A kiosk's canopy skin, half-round in section, has to be held to shape from inside by 400 supports a year. From the centre of the half circle, in the rim plane, the skin's inner face is at 815 mm radius; a ceiling panel fills the first 12 mm of height, and a cross beam above it, 12 to 52 mm up, has M6 threads in its side at 715 and 765 mm to left and right, 32 mm up. Some supports carry the joint between two skins, which needs about 9 mm of bonding edge for each. The load on one is about 10 kg of skin, indoors and dry, and leads and people's hands must pass through the middle during assembly.

The skin needs a true curve more than strength, so I rout a half hoop from 18 mm plywood. Bent steel would need a separate bonding flange; here the cut edge is the bonding face, and 18 mm gives two meeting skins 9 mm each. The outside radius is 814.95 mm, just inside the skin.

A full half disc would block the leads. The hoop is 60 mm deep instead. Even as a straight beam between the inner screws, 100 N at the crest gives 100 × 1,430 / 4 = 36 N m, or 3.3 MPa in 18 × 60 mm.

At each foot the hoop widens inward to 690 mm from the centre, so both screws fit side by side and hold the foot against turning. The holes are 6.6 mm, 20 mm above the rib's lower edge. That edge is cut at 12 mm to clear the ceiling. Inside corners have a 15 mm radius, which suits the router and avoids a sharp notch.

CAD program (CadQuery, mm):

```python
"""Canopy rib."""

import math

import cadquery as cq

CAPSULE_R = 820
SHELL = 5
CEILING_Z = 1650
BOND = 0.05
INNER_R = CAPSULE_R - SHELL - BOND
CEILING_T = 12
TUBE = 40
CANOPY_BEAM_Z = CEILING_Z + CEILING_T + TUBE / 2
RIB_T, RIB_DEPTH, RIB_HEAD, RIB_BOLTS = 18, 60, 690, (715, 765)
CLEAR = {3: 3.4, 4: 4.5, 5: 5.5, 6: 6.6, 8: 9}


def rib_plan(low, bolt_height):
    """A half hoop from a height over the capsule's axis, with a head at each end for the beam."""
    base = cq.Workplane("XY", origin=(0, 0, -RIB_T / 2))
    inside_r = INNER_R - RIB_DEPTH
    head_top = low + 60
    outer_x = math.sqrt(INNER_R**2 - low**2)
    inside_x = math.sqrt(inside_r**2 - head_top**2)

    inside = (
        base.moveTo(-RIB_HEAD, 0)
        .lineTo(-RIB_HEAD, head_top)
        .lineTo(-inside_x, head_top)
        .threePointArc((0, inside_r), (inside_x, head_top))
        .lineTo(RIB_HEAD, head_top)
        .lineTo(RIB_HEAD, 0)
        .close()
        .extrude(RIB_T)
        .edges("|Z and (not <Y)")
        .fillet(15)
    )
    return (
        base.moveTo(-outer_x, low)
        .threePointArc((0, INNER_R), (outer_x, low))
        .close()
        .extrude(RIB_T)
        .cut(inside)
        .pushPoints([(s * u, bolt_height) for s in (-1, 1) for u in RIB_BOLTS])
        .circle(CLEAR[6] / 2)
        .cutThruAll()
    )


rib = rib_plan(CEILING_T, CANOPY_BEAM_Z - CEILING_Z)

result = rib
```
